- Task: carry motion from a low mesh to a high one in a servo's gear train, at 1,010 rpm unloaded.
- Heights are from the gear deck. The gear turns on a fixed 2 mm pin.
- Under it, a hood 7 mm across rises to 3.2 mm; a 4.4 mm boss on the hood ends at 6.5 mm and carries the gear. The boss stands on the pin's axis, the hood's centre 0.45 mm off it toward the driving gear; on that side both are cut flat, 1.6 mm from the pin's axis.
- Driven 9.0 mm away by 12 teeth, module 0.3, 25 degrees, shift +0.3, at 1.5 to 3.9 mm: 9.3 N at stall. That gear's wheel lies beneath, up to 1.5 mm, and floats by 0.2.
- Drives 35 teeth 9.0 mm away, module 0.4, 25 degrees, shift -0.3, at 9.5 to 12.6 mm: 31 N at stall.
- Between these, a 6.8 mm pinion turns on the same neighbouring shaft.
- Ceiling at 13.0 mm. Greased; up to 60 °C.
- 50,000 a year.

Hood and boss stand where a plain gear would have its middle, so the hub is hollow and drops over them. It narrows upward in steps of 10.3, 7.4 and 5.3 mm. The widest leaves more than 0.4 mm to the neighbouring pinion. The 8 mm hollow runs clear of the hood, and the gear rests on the boss only.

The centre distances ask for a 48-tooth wheel and a 10-tooth pinion. The pinion carries 31 / (3.1 x 0.4) = 25 MPa, about 77 at the root with shape and notch. That is too much for acetal, so I choose glass-filled nylon, which breaks at about 110 when damp.

Above the boss the reamed 2.02 mm bore is 6.3 mm long, which keeps the gear upright although its two meshes lie far apart. The mould's fixed half forms the hollow, and the gate is on the axis. The two wider steps of the hub have rounded feet.

The part in FreeCAD (millimetres):

```python
"""Gear 2. Its underside is at z = 0, 1.9 mm above the gear deck; the height constants count from 21 mm below the deck."""

import FreeCAD as App
import Part
from FreeCAD import Vector
import math


class Stage:
    def __init__(self, module, pinion, wheel, face, shift, pressure_angle, backlash, root_gap):
        self.module = module
        self.pinion = pinion
        self.wheel = wheel
        self.face = face
        self.shift = shift
        self.pressure_angle = pressure_angle
        self.backlash = backlash
        self.root_gap = root_gap


DRAFT = 1
WALL = 1.2
DECK_Z = 21
PIN_LEAD_IN = 0.15
ROOT_R = 0.35
CLEAR = 0.2  # between faces that must not meet
STAGE_1 = Stage(0.3, 10, 47, 1.2, 0.4, 20, 0.07, 0.3)  # the finest module that the hob cuts
STAGE_2 = Stage(0.3, 12, 48, 1.9, 0.3, 25, 0.06, 0.25)
STAGE_3 = Stage(0.4, 10, 35, 3.1, 0.3, 25, 0.03, 0.2)  # carries 31 N at stall
STAGE_4 = Stage(0.6, 9, 27, 4.9, 0.25, 25, 0.03, 0.2)  # carries 73 N at stall
FAST_STAGES = (STAGE_1, STAGE_2)
TIP_RELIEF, WHEEL_1_RELIEF = 0.08, 0.1  # in modules: off the moulded pinions' tips, and off those of gear 1's wheel
END_PLAY = 0.2
DECK_GAP = 0.3
GEAR_GAP = END_PLAY + CLEAR  # a gear at the top of its float still clears its neighbour
GEAR_1_Z = DECK_Z + DECK_GAP
GEAR_2_Z = GEAR_1_Z + STAGE_1.face + GEAR_GAP
GEAR_3_Z = GEAR_2_Z + STAGE_2.face + GEAR_GAP
OUTPUT_Z = GEAR_3_Z
WHEEL_3_Z = OUTPUT_Z + STAGE_4.face + GEAR_GAP
TRAIN_TOP = WHEEL_3_Z + STAGE_3.face
GEAR_BORE = 2.02  # reamed
PIN_BOSS_D = 4.4
HOOD_Z = 24.2
GEAR_2_SEAT = 27.5
GEAR_2_TOP = TRAIN_TOP + END_PLAY
GEAR_2_HUB = (8, 10.3, 7.4, 5.3)  # diameters of its hollow and of its three steps


def drafted(d, z, height, taper):
    """A round boss of the diameter d at the height z, which narrows upwards."""
    return Part.makeCone(d / 2, d / 2 - height * math.tan(math.radians(taper)), height, Vector(0, 0, z))


def rings(shape, z, d):
    """The full circles at the height z, of about this diameter."""
    return [
        e for e in shape.Edges
        if isinstance(e.Curve, Part.Circle)
        and e.isClosed()
        and abs(e.Curve.Center.z - z) < 1e-4
        and abs(2 * e.Curve.Radius - d) < 0.45
    ]


def toothed(stage, teeth, shift, z, thinning, addendum, dedendum):
    """An involute gear's outline; each root is one arc that runs smoothly into both flanks. Its first tooth points along +x."""
    module, pressure, step = stage.module, math.radians(stage.pressure_angle), 2 * math.pi / teeth
    pitch_r = module * teeth / 2
    base_r = pitch_r * math.cos(pressure)
    tip_r, root_r = pitch_r + module * (addendum + shift), pitch_r - module * (dedendum - shift)
    involute = lambda angle: math.tan(angle) - angle
    slope = lambda r: math.acos(min(base_r / r, 1))
    half = lambda r: (math.pi / 2 + 2 * shift * math.tan(pressure) - thinning / module) / teeth + involute(pressure) - involute(slope(r))
    polar = lambda r, angle: Vector(r * math.cos(angle), r * math.sin(angle), z)
    foot_r = pitch_r
    for _ in range(12):  # the foot of the flank, from which a tangent arc just reaches the root circle
        gap = step / 2 - half(foot_r)
        foot_r = max(base_r, root_r / (math.cos(gap) - math.sin(gap) * math.tan(math.pi / 4 - (slope(foot_r) + gap) / 2)))
    radii = [foot_r + (tip_r - foot_r) * (k / 4) ** 1.5 for k in range(5)]
    rising = Part.BSplineCurve()
    rising.interpolate([polar(r, -half(r)) for r in radii])
    falling = Part.BSplineCurve()
    falling.interpolate([polar(r, half(r)) for r in reversed(radii)])
    tip = Part.Arc(polar(tip_r, -half(tip_r)), polar(tip_r, 0), polar(tip_r, half(tip_r)))
    root = Part.Arc(polar(foot_r, half(foot_r)), polar(root_r, step / 2), polar(foot_r, step - half(foot_r)))
    tooth = [curve.toShape() for curve in (rising, tip, falling, root)]
    edges = [edge.rotated(Vector(0, 0, 0), Vector(0, 0, 1), 360 * k / teeth) for k in range(teeth) for edge in tooth]
    return Part.Face(Part.Wire(edges))


def tip_reliefs(stage):
    """What comes off the pinion's tips and off the wheel's."""
    return (0, WHEEL_1_RELIEF) if stage is STAGE_1 else (TIP_RELIEF, 0)


def pinion(stage, z):
    own, mate = tip_reliefs(stage)
    thinning = 0 if stage in FAST_STAGES else stage.backlash
    return toothed(stage, stage.pinion, stage.shift, z, thinning, 1 - own, 1 + stage.root_gap - mate)


def wheel(stage, z):
    mate, own = tip_reliefs(stage)
    thinning = stage.backlash if stage in FAST_STAGES else 0
    return toothed(stage, stage.wheel, -stage.shift, z, thinning, 1 - own, 1 + stage.root_gap - mate)


face, hood, seat = STAGE_2.face, HOOD_Z + DECK_GAP - GEAR_2_Z, GEAR_2_SEAT - GEAR_2_Z
neck, top = WHEEL_3_Z - GEAR_GAP - GEAR_2_Z, GEAR_2_TOP - GEAR_2_Z
hollow_d, skirt_d, hub_d, neck_d = GEAR_2_HUB

gear = wheel(STAGE_2, 0).extrude(Vector(0, 0, face))
# A hollow stepped hub covers the hood and lifts the pinion to gear 3
gear = gear.fuse([
    drafted(skirt_d, face, hood + WALL - face, 10),
    drafted(hub_d, hood + WALL, seat - hood, 5),
    drafted(neck_d, seat + WALL, neck - seat - WALL, DRAFT),
    pinion(STAGE_3, neck).extrude(Vector(0, 0, top - neck)),
]).removeSplitter()
gear = gear.cut(drafted(hollow_d, 0, hood, 2 * DRAFT))
gear = gear.cut(drafted(PIN_BOSS_D + 0.5, hood, seat - hood, 2 * DRAFT))
gear = gear.cut(Part.makeCylinder(GEAR_BORE / 2, top - seat, Vector(0, 0, seat)))
gear = gear.makeFillet(ROOT_R, rings(gear, face, skirt_d) + rings(gear, hood + WALL, hub_d) + rings(gear, hood, hollow_d))
gear = gear.makeChamfer(PIN_LEAD_IN, rings(gear, seat, GEAR_BORE))

result = gear
Part.show(result)
```
